- Keeps eight coils off the steel at the rear half of a stepper's stator, and holds the pins on which they start and finish.
- Datum: the stack's rear face, on the motor's axis.
- Steel: poles 6 mm wide, every 45°; slot backs 24.6 mm from the axis; slot mouths 2.2 mm wide. The stack is 29 mm long, and a second insulator fills its front half.
- Winding: 0.6 mm wire in five layers, laid by a needle that needs 2.2 mm to pass.
- Sixteen pins, 0.8 mm across and 7 mm long: eight at radius 18.87 mm on the poles' centre lines, eight at 25.7 mm midway between poles.
- A circuit board rests 6.2 mm above the datum, and the pins pass through its 1.2 mm.
- Room: outside a hub of 17.3 mm radius, inside an octagon 25.4 mm from axis to flats.
- The pins are soldered; windings run hot.
- 20,000 a year.

Thin walls, many small features and heat from soldering point to moulded, glass-filled nylon of V0 grade.

Liners 0.85 mm thick slide into the slots with 0.03 mm of play. They reach 14.3 mm deep, 0.2 mm short of the stack's middle, so the two insulators cannot meet before they seat. Their 0.5° of draft narrows the needle's mouth with depth, so it starts at 2.55 mm and still has 2.2 mm at the tips.

On the stack's face lies a 1 mm cap, its slot edges eased where the wire bends over. An octagonal fence, 4.2 mm high, holds the coils from outside, and a curved lip at each pole holds them from inside.

The pins need solid plastic. Each lip therefore has a 3 mm wide post, and the fence's corners are filled in. The holes are 0.78 mm across and 3.2 mm deep, for a press fit, and leave 3.8 mm of pin standing. Eight rests, 2 mm high, lift the board above the wire wraps; the pins come through it by 0.6 mm.

The model, in CadQuery:

```python
"""Terminal insulator. The rear insulator, with holes for the sixteen pins and rests for the coil board."""

import math
import cadquery as cq

STACK_Z0 = 11
STACK_Z1 = 40
BORE_D = 33.8
POLES = 8
POLE_W = 6
YOKE = 24.6  # from the axis to a slot's back
SLOT_END = 25.5  # from the axis to the flat across a slot's outer corner
SLOT_FLOOR = 18.5  # from the axis to the pole shoes' backs
NEEDLE_D, NEEDLE_PLAY = 1.6, 0.3  # the winding needle, and its room on each side
SLOT_MOUTH = NEEDLE_D + 2 * NEEDLE_PLAY
SLOT_R = 0.5
LINER_PLAY = 0.03
LINER_T = 0.85
LINER_L = (STACK_Z1 - STACK_Z0) / 2 - 0.2
LINER_DRAFT = 0.5
LINER_MOUTH = SLOT_MOUTH + 0.35  # at the fence's top; at the liners' tips the draft leaves it as wide as the steel's
CAP_T = 1
CAP_FLARE = 0.4
FENCE_IN, FENCE_OUT, FENCE_H = 24.05, 25.2, 4.2
FENCE_CORNER = 24.6  # from the axis to the flats that fill the fence's corners
FENCE_DRAFT = 1
SHOE_LIP_IN, SHOE_LIP_OUT = 17.6, 18.75  # radii
POST_W, POST_X = 3, 19.9  # on each lip of the terminal insulator, for the coil's start pin
REST_L, REST_T, REST_H = 6, 0.95, 2  # on its fence; they carry the coil board above the wraps
WIRE_D = 0.6
COIL_X = 19.57  # from the axis to the lowest wire
PIN_D = 0.8
PIN_HOLE_D, PIN_HOLE_L = PIN_D - 0.02, FENCE_H - CAP_T
WRAP_R = (PIN_D + WIRE_D) / 2
START_PIN_AT, FINISH_PIN_AT = COIL_X - WRAP_R, 25.7  # from the axis
HALF_POLE = 180 / POLES


def turned(point, angle):
    """A point of the plane, turned about the axis."""
    c, s = math.cos(math.radians(angle)), math.sin(math.radians(angle))
    return (point[0] * c - point[1] * s, point[0] * s + point[1] * c)


def slope(angle):
    return math.tan(math.radians(angle))


START_PIN, FINISH_PIN = (START_PIN_AT, 0), turned((FINISH_PIN_AT, 0), HALF_POLE)
PINS = [turned(at, k * 360 / POLES) for k in range(POLES) for at in (START_PIN, FINISH_PIN)]


def level(z):
    return cq.Workplane("XY", origin=(0, 0, z))


def octagon(apothem, z, rotation=HALF_POLE):
    diameter = 2 * apothem / math.cos(math.radians(HALF_POLE))
    return level(z).transformed(rotate=(0, 0, rotation)).polygon(POLES, diameter)


def slot_corners(inset=0, flare=0):
    """A winding slot that lies about +x between two poles, made smaller all round by inset, and wider at the poles by flare."""
    side, back, floor, end = POLE_W / 2 + inset - flare, YOKE - inset, SLOT_FLOOR + inset, SLOT_END - inset
    c, s = math.cos(math.radians(HALF_POLE)), math.sin(math.radians(HALF_POLE))
    half = [turned(corner, -HALF_POLE) for corner in (((floor - side * s) / c, side), (back, side), (back, (end - back * c) / s))]
    return half + [(x, -y) for x, y in reversed(half)]


def slots(inset, z, flare=0, radius=0):
    corners = slot_corners(inset, flare)
    outline = cq.Sketch()
    for k in range(POLES):
        points = [turned(corner, HALF_POLE + k * 360 / POLES) for corner in corners]
        outline = outline.polygon(points + points[:1])
    if radius:
        outline = outline.vertices().fillet(radius).reset()
    return level(z).placeSketch(outline)


def mouths(width, z):
    """The gaps between the pole shoes, through which the winding needle passes."""
    return (
        level(z)
        .polarArray(SLOT_FLOOR, HALF_POLE, 360, POLES)
        .rect(2 * (SLOT_FLOOR - BORE_D / 2) + 1, width)
    )


def make_insulator():
    """z = 0 lies on the stack's end; the slot liners reach to the stack's middle."""
    lean = (FENCE_H - CAP_T) * slope(FENCE_DRAFT)
    trough = (
        octagon(FENCE_IN + lean, FENCE_H)
        .extrude(CAP_T - FENCE_H, taper=FENCE_DRAFT)
        .intersect(octagon(FENCE_CORNER + lean, FENCE_H, 0).extrude(CAP_T - FENCE_H, taper=FENCE_DRAFT))
        .cut(level(CAP_T).circle(SHOE_LIP_OUT).extrude(FENCE_H, taper=FENCE_DRAFT))
    )
    bore = level(FENCE_H).circle(SHOE_LIP_IN + FENCE_H * slope(FENCE_DRAFT)).extrude(-FENCE_H, taper=FENCE_DRAFT)
    return (
        octagon(FENCE_OUT, 0)
        .extrude(FENCE_H, taper=FENCE_DRAFT)
        .cut(bore)
        .cut(trough)
        .union(slots(LINER_PLAY, 0, radius=SLOT_R).extrude(-LINER_L, taper=LINER_DRAFT))
        .cut(liner_hollows())
        .cut(slots(LINER_PLAY + LINER_T, CAP_T, CAP_FLARE).extrude(-CAP_T / 2, taper=45))  # eases the edges that the wire bends over
    )


def liner_hollows():
    """The insides of an insulator's slot liners, with their mouths."""
    return (
        slots(LINER_PLAY + LINER_T, CAP_T)
        .extrude(-CAP_T - LINER_L, taper=LINER_DRAFT)
        .union(mouths(LINER_MOUTH, FENCE_H).extrude(-FENCE_H - LINER_L, taper=LINER_DRAFT))
    )


insulator = make_insulator()

post_l = POST_X - (SHOE_LIP_IN + SHOE_LIP_OUT) / 2
post = (
    cq.Workplane("XY", origin=(POST_X - post_l / 2, 0, CAP_T))
    .placeSketch(cq.Sketch().rect(post_l, POST_W).vertices().fillet(SLOT_R).reset())
    .extrude(FENCE_H - CAP_T, taper=FENCE_DRAFT)
)
for k in range(POLES):
    insulator = insulator.union(post.rotate((0, 0, 0), (0, 0, 1), k * 360 / POLES))

rests = (
    level(FENCE_H)
    .polarArray((FENCE_IN + FENCE_OUT) / 2, 0, 360, POLES)
    .rect(REST_T, REST_L)
    .extrude(REST_H, taper=FENCE_DRAFT)
)
pin_holes = level(FENCE_H).pushPoints(PINS).circle(PIN_HOLE_D / 2).extrude(-PIN_HOLE_L)

result = insulator.union(rests).cut(pin_holes)
```
